Design the pedestal that carries a take-out robot's beam on top of an injection press, 300 a year. Measured from the middle of its footprint on the platen, four M12 bolts stand at x = ±120 and y = -62 and -6 mm, and the front is y = -80. Five spare holes for M10 go through the foot at x = ±48, y = -60 and -24, and at x = 0, y = -20. The beam's steel foot, 280 x 160 x 24 mm, sits 470 mm up. It takes M12 at x = 0 and ±75, y = -45 from below, M10 at x = 0 and ±60, y = 65 from above, and 8 mm dowels at x = ±115, y = 15. A cable box hangs on the back by M5 at x = 52 and 118, z = 400 and 455. The beam's overhang gives 0.9 kN·m; an overrun of 82 J into the end stop's rubber buffer, which gives 14 mm, adds about 12 kN at its peak, along x at 768 mm height. Spanners reach in from the front only.

The overrun governs: 12 kN · 0.768 m + 0.9 = 10.1 kN·m at the platen. The 12 kN is twice the buffer's mean force of 82 J / 14 mm = 5.9 kN, since rubber pushes back harder the further it is squeezed. Tipping about the edge, the two far bolts pull with 10,100 / (0.261 · 2) = 19.3 kN each, which M12 carries.

I cast it in grey iron, which is stiff and cheap once a pattern exists, and 300 a year pays for one. All pockets open to the front with 1 degree of draft, and the mould parts at the back face, so no core is needed. The same pockets let a spanner reach the bolts.

Two legs, at least 19 mm thick and 146 deep, stand in front of a 14 mm back wall. Taken alone as a frame, they see about 75 MPa, still well below what grey iron bears. The foot, the top and the lands under the bolt heads are milled; the lands leave 24 mm of flange and 27 mm of top under the heads.

CAD program (build123d, mm):

```python
"""Pedestal."""

import math
from build123d import *

Y = Vector(0, 1, 0)
Z = Vector(0, 0, 1)
DOWN = (Align.CENTER, Align.CENTER, Align.MAX)
PITCH = {3: 0.5, 4: 0.7, 5: 0.8, 6: 1, 8: 1.25, 10: 1.5, 12: 1.75}
CLEAR = {3: 3.4, 4: 4.5, 5: 5.5, 6: 6.6, 8: 9, 10: 11, 12: 13.5}
PIN_FIT = 0.02
PED_W, PED_D, PED_H, PED_BACK, PED_DRAFT, PED_CORNER, PED_FILLET = 282, 160, 470, 14, 1, 8, 4
FLANGE_T, LEG_IN, LEG_OUT, LEG_TOP = 26, 67, 86, 186
RECESS_W, RECESS_Z = 236, (207, 441)
PORT_D, PORT_Z = 116, 94
LAND_R, FLANGE_LAND, FLANGE_LAND_DEEP, CEILING_LAND, CEILING_LAND_DEEP = 10, 24, 88, 443, 50
PLATEN_BOLTS = [(side * 120, y) for side in (-1, 1) for y in (-62, -6)]
SPARE_HOLES = [(side * 48, y) for side in (-1, 1) for y in (-60, -24)] + [(0, -20)]
FOOT_FRONT_BOLTS = [(x, -45) for x in (-75, 0, 75)]
FOOT_REAR_BOLTS = [(x, 65) for x in (-60, 0, 60)]
FOOT_DOWELS = [(side * 115, 15) for side in (-1, 1)]
SOCKET_X = {"signal": 52, "motor": 118}
BOX_SCREW_Z = 400, 455  # a driver reaches them through openings in the back of the cable box
CONNECTOR_BOX_SCREWS = [(x, z) for x in SOCKET_X.values() for z in BOX_SCREW_Z]


def on(normal, points):
    """Places on a face, their z out of the face."""
    return [Location(Plane(origin=point, z_dir=normal)) for point in points]


def flat(points, z):
    return [(x, y, z) for x, y in points]


def block(x, y, z, mode=Mode.ADD):
    """A box between two values on each axis."""
    with Locations((sum(x) / 2, sum(y) / 2, sum(z) / 2)):
        Box(abs(x[1] - x[0]), abs(y[1] - y[0]), abs(z[1] - z[0]), mode=mode)


def span(x, y, radius=0, mode=Mode.ADD):
    """A rectangle between two values on each axis of the sketch."""
    with Locations((sum(x) / 2, sum(y) / 2)):
        size = abs(x[1] - x[0]), abs(y[1] - y[0])
        RectangleRounded(*size, radius, mode=mode) if radius else Rectangle(*size, mode=mode)


def both(half):
    return -half, half


def tight(d):
    """The reamed hole that an m6 dowel is pressed into."""
    return round(d - PIN_FIT, 2)


def drill(places, d, depth):
    with Locations(*places):
        Cylinder(d / 2, depth, align=DOWN, mode=Mode.SUBTRACT)


def tap(places, size, depth):
    """A blind thread, with its core hole three pitches deeper. A through thread is drilled at its major diameter."""
    drill(places, size, depth)
    drill(places, round(size - PITCH[size], 1), depth + 3 * PITCH[size])


def pedestal_casting(stock=0):
    """The casting before machining, parted at its back face; stock is what the pattern adds to the top and the bottom for milling, and is 0 for the finished part."""
    rise = PED_D * math.tan(math.radians(PED_DRAFT))
    with BuildPart() as casting:
        with BuildSketch(Plane.XZ.offset(-PED_D / 2)):
            span(both(PED_W / 2), (-stock - rise, PED_H + stock + rise))
        extrude(amount=PED_D, taper=PED_DRAFT)
        for x, z in ((both(RECESS_W / 2), RECESS_Z), (both(LEG_IN), (FLANGE_T, LEG_TOP)), ((LEG_OUT, PED_W), (FLANGE_T, LEG_TOP)), ((-PED_W, -LEG_OUT), (FLANGE_T, LEG_TOP))):
            with BuildSketch(Plane.XZ.offset(PED_D / 2)):
                span(x, z, PED_CORNER)
            extrude(amount=PED_BACK - PED_D, taper=PED_DRAFT, mode=Mode.SUBTRACT)
        floors = [e for e in casting.edges() if abs(e.center().Y - PED_D / 2 + PED_BACK) < 0.01 and abs(e.center().X) < RECESS_W / 2 + 2]
        fillet(floors, PED_FILLET)
        with Locations(*on(-Y, [(0, PED_D / 2 - PED_BACK, PORT_Z)])):
            Cone(PORT_D / 2, PORT_D / 2 + 0.5, PED_BACK, align=DOWN, mode=Mode.SUBTRACT)
    return casting.part


with BuildPart() as pedestal:
    add(pedestal_casting())
    block(both(PED_W), both(PED_D), (0, PED_H), Mode.INTERSECT)
    with BuildSketch(Plane.XZ.offset(PED_D / 2)):  # milled lands under the bolt heads
        for side in (-1, 1):
            span((side * (LEG_OUT + LAND_R), side * PED_W), (FLANGE_LAND, FLANGE_LAND + 3 * LAND_R), LAND_R)
    extrude(amount=-FLANGE_LAND_DEEP, mode=Mode.SUBTRACT)
    with BuildSketch(Plane.XZ.offset(PED_D / 2)):
        span(both(RECESS_W / 2 - LAND_R), (CEILING_LAND - 3 * LAND_R, CEILING_LAND), LAND_R)
    extrude(amount=-CEILING_LAND_DEEP, mode=Mode.SUBTRACT)
    drill(on(-Z, flat(PLATEN_BOLTS, 0)), CLEAR[12], 30)
    drill(on(-Z, flat(SPARE_HOLES, 0)), CLEAR[10], 30)
    drill(on(Z, flat(FOOT_FRONT_BOLTS, PED_H)), CLEAR[12], 30)
    tap(on(Z, flat(FOOT_REAR_BOLTS, PED_H)), 10, 18)
    drill(on(Z, flat(FOOT_DOWELS, PED_H)), tight(8), 16)
    tap(on(Y, [(x, PED_D / 2, z) for x, z in CONNECTOR_BOX_SCREWS]), 5, 9)

result = pedestal.part
```
